- Wing rib of a survey drone, just inboard of the aileron, where the closed rear part of the wing ends.
- Datum: trailing edge at the rib, distances ahead of it, heights from the chord plane.
- The spar's rear face is 177 ahead. The wing outside is 30 mm deep there and 6 mm deep at 20 ahead; each skin is 0.8 mm thick.
- A bead of epoxy joins the skins from 3 to 13 ahead.
- The aileron's opening starts 6 mm outboard of the rib's inboard face.
- A servo lead of three thin wires crosses at 142 ahead, 7.5 up.
- The rib's share of air load at 3 g is about 20 N.
- 400 a year.

Twenty newtons spread along a rib is little. What counts is that the rib keeps the two skins at their distance right up to the aileron's cut-out. I use 3 mm plywood, cut by laser. It fits in the 6 mm before the opening with 3 mm to spare.

The outline follows the inside of both skins from the spar back to 20 mm ahead of the trailing edge. There it is only about 4 mm high, and it stops 7 mm short of the epoxy bead, so that the two don't meet when the wing is closed.

A slot of 52 x 16 mm passes the servo lead with ample room for threading. Behind it is a second slot of 38 x 10 mm, with 10 mm of wood between them. At least 3 mm remains above and below both slots, which keeps the bonded edges whole.

The part in CadQuery (millimetres):

```python
"""Aileron rib of the left wing, laid flat. In the finished part x runs aft from the aircraft's nose, with the trailing edge at x = 667.4;
y is the height from the chord plane, and z runs outboard from the rib's inboard face.
In the functions x runs along the span from the aircraft's middle, and y aft from its nose."""

import math
import cadquery as cq

GLUE = 0.08
PLY = 3
HALF_SPAN = 1250
ROOT_X = 92
WING_WALL = 0.8
TRAILING_ROOT, TRAILING_TIP = 650, 695
LEADING = [(0, 672), (7, 650), (20, 624), (42, 594), (75, 567), (125, 538), (195, 510), (300, 481), (500, 443), (730, 415), (950, 392), (1158, 372), (1250, 363)]
UPPER = [(0, 0), (1.25, 1.8), (5, 4.3), (10, 6.2), (20, 8.3), (30, 9.1), (40, 9.1), (55, 8.1), (70, 6)]
LOWER = [(0, 0), (1.25, 1.5), (5, 2.55), (12, 3), (22, 2.95)]
TRAILING_HALF = {1: 0.5, -1: 0.7}  # the edge's thickness above and below the chord plane
AILERON_RIB = 541
SPAR_FROM = (332.6, 458.4)
SPAR_TO = (1093.4, 558)
SPAR_THICK = 8


def between(rows, at):
    """The value at any place, on a curve that never overshoots the given rows and rounds off toward the first."""
    places = [math.sqrt(r[0] - rows[0][0]) for r in rows]
    column = [r[1] for r in rows]
    q = math.sqrt(max(at - rows[0][0], 0))
    k = min(sum(p <= q for p in places), len(rows) - 1) - 1
    step = places[k + 1] - places[k]
    t = (q - places[k]) / step
    rates = [(column[i + 1] - column[i]) / (places[i + 1] - places[i]) for i in (max(k - 1, 0), k, min(k + 1, len(rows) - 2))]
    m, n = [2 * a * b / (a + b) if a * b > 0 else 0 for a, b in zip(rates, rates[1:])]
    return (1 - t) ** 2 * ((1 + 2 * t) * column[k] + t * step * m) + t * t * ((3 - 2 * t) * column[k + 1] + (t - 1) * step * n)


def leading(x):
    return between(LEADING, HALF_SPAN - x)


def trailing(x):
    return TRAILING_ROOT + (TRAILING_TIP - TRAILING_ROOT) * (x - ROOT_X) / (HALF_SPAN - ROOT_X)


FLAT_SLOPE = {side: rows[-1][1] / (100 - rows[-1][0]) for side, rows in ((1, UPPER), (-1, LOWER))}


def foil(x, side, inset, to, thick):
    """The upper (1) or lower face of the wing at x, laid flat, inset under the skin and ending `to` ahead of the trailing edge; it holds over `thick` of span."""
    nose, tail, rows = leading(x + thick), trailing(x), UPPER if side > 0 else LOWER
    chord, slope = tail - nose, FLAT_SLOPE[side]
    places = [math.sqrt(u / 100) for u, _ in rows]
    points = [cq.Vector(nose + chord * u / 100, side * (chord * h / 100 + TRAILING_HALF[side] * u / rows[-1][0])) for u, h in rows]
    ways = [cq.Vector(0, side * chord * rows[1][1] / 100 / places[1] * 0.9), cq.Vector(1, -side * slope) * (2 * chord * places[-1])]
    curve = cq.Edge.makeSpline(points, tangents=ways, parameters=places, scale=False)

    back = inset * math.hypot(1, (leading(x + 0.1) - leading(x - 0.1)) / 0.2)
    tangents = [curve.tangentAt(p) for p in places]
    points = [cq.Vector(p.x + max(back * side * t.y, back - (p.x - nose) / 2), side * max(side * p.y - inset * t.x, 0.3 * side * p.y))
              for p, t in zip(points, tangents)]
    ways[0] = ways[0] * (points[1].y / (side * chord * rows[1][1] / 100))
    curve = cq.Edge.makeSpline(points, tangents=ways, parameters=places, scale=False)

    end = cq.Vector(tail - to, side * (TRAILING_HALF[side] + slope * to - inset * math.hypot(1, slope)))
    return [curve, cq.Edge.makeLine(points[-1], end)]


def rib_outline(x, inset, to, thick):
    """The wing's section at x, laid flat with y along x."""
    upper, lower = (foil(x, side, inset, to, thick) for side in (1, -1))
    return cq.Wire.assembleEdges([*upper, cq.Edge.makeLine(upper[-1].endPoint(), lower[-1].endPoint()), *lower[::-1]])


IN_WING = WING_WALL + GLUE
SPAR_WAY = (cq.Vector(*SPAR_TO) - cq.Vector(*SPAR_FROM)).normalized()


def spar_face(x, side):
    """y of the spar's rear (1) or front face at x."""
    return SPAR_FROM[1] + (x - SPAR_FROM[0]) * SPAR_WAY.y / SPAR_WAY.x + side * (SPAR_THICK / 2 / SPAR_WAY.x + GLUE)


def rib_blank(x, thick, start=300, end=800):
    """The room in the wing from x outward, between two places of its chord."""
    room = cq.Workplane("XY").box(end - start, 80, thick, centered=(False, True, False)).translate((start, 0, 0))
    return cq.Workplane("XY").add(rib_outline(x, IN_WING, 20, thick)).toPending().extrude(thick).intersect(room)


rib = (
    rib_blank(AILERON_RIB, PLY, spar_face(AILERON_RIB + PLY, 1))
    .cut(cq.Workplane("XY").center(525, 7.5).slot2D(52, 16).extrude(PLY))
    .cut(cq.Workplane("XY").center(580, 6).slot2D(38, 10).extrude(PLY))
)

result = rib
```
